We need the bottom of a round wooden serving tray that turns on a ball bearing. Heights are from the rim's underside.

- Rim: acacia, four segments closed round this part, 429 mm inside. Its inner face has a groove 6.5 mm deep, from height 6 to 12.2. Diameters vary by ±1 mm, on your part too.
- Bearing: an aluminium ring 8 mm thick lies against your underside at height 0. It has four 4.5 mm holes, equally spaced on a 268 mm circle, for 3.5 × 16 mm screws from below.

Carried with a jerk, the part hangs in the rim with about 100 N on it, its own weight included. Pushing the rim must also turn the bearing through it. The top shows, holds dry food and should match the rim, with no screw coming through. Homes are dry in winter and damp in summer; crumbs must not collect in the corner. 20,000 a year.

The corner has to stay closed through the seasons, so the floor must be glued all round, and solid boards this wide would move by millimetres. I use 12 mm plywood, veneered in acacia on both faces and varnished.

The upper 6 mm is a tongue 439 mm across. It reaches 5 mm into the groove, rests on the lower lip and leaves 0.2 mm of height for glue. The lower 6 mm is cut back to 426.6 mm, 1.2 mm short of the rim all round. With both diameters 1 mm off the wrong way, 0.2 mm is still left.

The screws pass the 8 mm ring and enter 8 mm. Four pilot holes, 2.5 mm wide and 8.5 mm deep, leave 3.5 mm of wood below the top face.

The panel lies face down on the router, which cuts the shoulder and drills the pilots in one set-up. The tongue then keeps its 6 mm even if the sheet's thickness varies.

CAD program (FreeCAD, mm):

```python
"""Floor."""

import math

import FreeCAD as App
import Part
from FreeCAD import Vector

GLUE_LINE = 0.2  # the tongue's play in the rim's groove, closed by a waterproof, gap-filling glue; also the least room round the shoulder
DIAMETER_TOL = 1  # plus or minus, on the diameters of rim and floor that fit each other
RIM_R = 228.5
RIM_T = 14
RIM_RI = RIM_R - RIM_T
FLOOR_T = 12
TONGUE_T = 6
TONGUE_L = 5
LIP_T = FLOOR_T - TONGUE_T
SHOULDER_ROOM = DIAMETER_TOL + GLUE_LINE  # the smallest rim closes round the largest floor; the gluing fixture centres them
FLOOR_R, SHOULDER_R = RIM_RI + TONGUE_L, RIM_RI - SHOULDER_ROOM
FIXING_COUNT = 4
FIXING_CIRCLE = 268
FIXING_PILOT_D = 2.5
FIXING_PILOT_DEPTH = 8.5

floor = Part.makeCylinder(SHOULDER_R, LIP_T)
floor = floor.fuse(Part.makeCylinder(FLOOR_R, TONGUE_T, Vector(0, 0, LIP_T)))  # tongue

pilots = []
for i in range(FIXING_COUNT):
    angle = math.radians(45 + i * 360 / FIXING_COUNT)
    position = Vector(FIXING_CIRCLE / 2 * math.cos(angle), FIXING_CIRCLE / 2 * math.sin(angle), 0)
    pilots.append(Part.makeCylinder(FIXING_PILOT_D / 2, FIXING_PILOT_DEPTH, position))
floor = floor.cut(pilots).removeSplitter()

result = floor
Part.show(result)
```
